This shaft drives and carries one wheel of a greenhouse robot. From its inboard end, a coupling hub with a 14 mm keyed bore covers the first 25 mm; a seal for a 17 mm shaft lies at 26 to 31, and two 6203 bearings (17 mm bore, 12 wide) at 33 to 45 and 55 to 67. From 67 mm follows a wheel hub with a 17 mm keyed bore 25 mm long, drawn on by a shaft-end washer and an M6 screw. Both keys are 5 x 5 x 20. The wheel's middle is at 115 mm and takes 270 N upright plus 135 N sideways at 125 mm radius, and torque peaks at 22 N m. Damp soil is around it; ten are made a year.

Bearings and seal fix the main diameter at 17 mm, so the question is whether that is strong enough. At the start of the hub's key seat the bending is 270 x 0.046 + 135 x 0.125 = 29 N m. On a section of about 396 mm³ that gives 74 MPa, or 86 MPa with the peak torque, far below the yield of C45. But the shaft turns under this load, so the bending reverses with every turn and fatigue decides. The notch at the key seat's end about doubles the 74 MPa, to some 150; machined C45 endures about 200. So 17 mm is strong enough, with about a third in hand.

The shaft is turned from each end, and both bearing seats are ground in line to k6. A 22 mm collar fills the 10 mm between the bearings, so both inner rings are pressed against a shoulder. The coupling end steps down to 14 mm.

The key seats are 3 mm deep. At 22 N m the 14 mm end presses its key with about 105 MPa. The shaft is 91 mm long and so ends 1 mm short of the washer's seat; the M6 screw therefore clamps the hub, not the shaft's end. Zinc protects all but the masked seats.

CAD program (CadQuery, mm):

```python
"""Wheel shaft."""

import math
import cadquery as cq


def tan(angle):
    return math.tan(math.radians(angle))


gearbox_x = 38
gearbox_w = 62
bracket_span = 75
bracket_x = gearbox_x + gearbox_w / 2
coupling_x = 72
coupling_l = 66
coupling_hub_l = 25
coupling_bore = 14
key_w = 5
key_l = 20
key_seat = 3
bearing_bore = 17
bearing_w = 12
bearing_gap = 10
housing_x = bracket_x + bracket_span
housing_lip = 2
bearing_xs = (housing_x + housing_lip, housing_x + housing_lip + bearing_w + bearing_gap)
hub_x = bearing_xs[1] + bearing_w
hub_l = 29
hub_washer_t = 4
shaft_x, shaft_seat_d = coupling_x + coupling_l - coupling_hub_l, bearing_bore + 0.01  # 17 k6
shaft_end, shaft_collar_d, shaft_thread, shaft_thread_l = hub_x + hub_l - hub_washer_t - 1, 22, 6, 18
shaft_l = shaft_end - shaft_x
key_xs = (coupling_x + coupling_hub_l / 2, shaft_x + coupling_hub_l / 2, (hub_x + shaft_end) / 2)


def stepped(outside):
    """Half the section of a turned piece. outside: (diameter, from z, to z), upward."""
    points = [(d / 2, z) for d, *zs in outside for z in zs]
    points += [(0, points[-1][1]), (0, points[0][1])]
    return cq.Workplane("XZ").polyline(points).close()


def tapped(size, depth, top):
    """Blind thread below the top: the major diameter to the depth, then the tap drill's further depth and point."""
    core = size - PITCH[size]
    bottom = top - depth - 3 * PITCH[size]
    return (
        cq.Workplane("XZ")
        .polyline([
            (0, top),
            (size / 2, top),
            (size / 2, top - depth),
            (core / 2, top - depth),
            (core / 2, bottom),
            (0, bottom - core / 2 / tan(59)),
        ])
        .close()
        .revolve(360, (0, 0, 0), (0, 1, 0))
    )


PITCH = {3: 0.5, 4: 0.7, 5: 0.8, 6: 1, 8: 1.25, 10: 1.5, 12: 1.75, 16: 2, 22: 1.5, 24: 1.5, 32: 1.5}


def key_seat_at(z, diameter):
    return (
        cq.Workplane("YZ")
        .workplane(offset=diameter / 2 - key_seat)
        .center(0, z)
        .slot2D(key_l, key_w, 90)
        .extrude(key_w)
    )


shaft_steps = [0, coupling_hub_l + 1, bearing_xs[0] + bearing_w - shaft_x, bearing_xs[1] - shaft_x, shaft_l]
shaft_keys = [(key_xs[1] - shaft_x, coupling_bore), (key_xs[2] - shaft_x, bearing_bore)]

diameters = (coupling_bore, shaft_seat_d, shaft_collar_d, shaft_seat_d)
ends = [(0, coupling_bore), (shaft_steps[1], shaft_seat_d), (shaft_l, shaft_seat_d)]
shaft = (
    stepped(list(zip(diameters, shaft_steps, shaft_steps[1:])))
    .revolve(360, (0, 0, 0), (0, 1, 0))
    .edges("%CIRCLE")
    .filter(lambda e: any(abs(e.Center().z - z) + abs(2 * e.radius() - d) < 1e-4 for z, d in ends))
    .chamfer(1)
)
for z, diameter in shaft_keys:
    shaft = shaft.cut(key_seat_at(z, diameter))
shaft = shaft.cut(tapped(shaft_thread, shaft_thread_l, shaft_l))

result = shaft
```
